A service door in a cabinet turns on two pivot bolts, and the upper one needs something to hang from. Please design the member that carries it between two posts of the welded steel frame.

Take the left post's inner face as zero. The right post's inner face is at 363 mm. Both posts are 40 mm square, and a sheet panel lies flat on their front faces. The pivot bolt enters from below: an M6 thread at 339 mm, 12 mm behind the posts' front faces, on a surface 579 mm above the floor. The door's top edge is at 571 mm.

A hand leaning on the open door gives about 85 N sideways at the bolt. The cabinet is indoors, with some coolant mist. Build rate: 150 a year.

The load is trivial. Even at mid-span, 85 N would give 7.7 N m on 4.8 cm³, under 2 MPa. The fits decide this piece.

I use 40 × 40 × 3 mm square tube in S235, sawn to 363 mm and welded between the posts. Being as deep as they are, it lies flush with them in front, so the panel stays flat, and behind. Its underside sits at 579 mm and leaves 8 mm above the door.

The M6 thread is a blind rivet nut in a 9 mm hole in the bottom wall, since 3 mm of steel holds too few turns of a cut thread. At 12 mm from the front face the hole's edge is 4.5 mm clear of the tube's inner wall, so the nut can form its collar. The hole is drilled in a jig before welding, and the lintel is powder coated with the frame.

The model, in CadQuery:

```python
"""Lintel. x runs from the table's left end, so the left post's inner face is at x = 1145.
y and z run from the middle of the tube, which lies 20 behind the posts' front faces and 599 above the floor; +y points to the back."""

import cadquery as cq

RIVET_NUT = {4: (6, 8.5), 5: (7, 10), 6: (9, 11), 8: (11, 13)}  # hole, and length as set
SHEET = 1.9

TABLE_W = 1550
POST = (40, 40, 3)
FRONT = 22
LEFT = 22
RIGHT = TABLE_W - SHEET
POST_X = (LEFT + 20, 450, 1125, RIGHT - 20)
DOOR_PIVOT = (1484, 34)
PIVOT_BOLT = (8, 16, 6)


def tube(size, start, stop):
    width, height, wall = size
    plane = cq.Plane(origin=(start, 0, 0), xDir=(0, 1, 0), normal=(1, 0, 0))
    outer = cq.Workplane(plane).rect(width, height).extrude(stop - start).edges("|X").fillet(1.5 * wall)
    inner = cq.Workplane(plane).rect(width - 2 * wall, height - 2 * wall).extrude(stop - start).edges("|X").fillet(0.5 * wall)
    return outer.cut(inner)


def nut_hole(place, m, face, size):
    """For a rivet nut, up through the bottom wall of a tube that lies about the origin."""
    return cq.Workplane("XY", origin=(*place, face)).circle(RIVET_NUT[m][0] / 2).extrude(size[2])


part = tube(POST, POST_X[2] + POST[0] / 2, POST_X[3] - POST[0] / 2)
part = part.cut(nut_hole((DOOR_PIVOT[0], DOOR_PIVOT[1] - FRONT - POST[1] / 2), PIVOT_BOLT[2], -POST[1] / 2, POST))

result = part
```
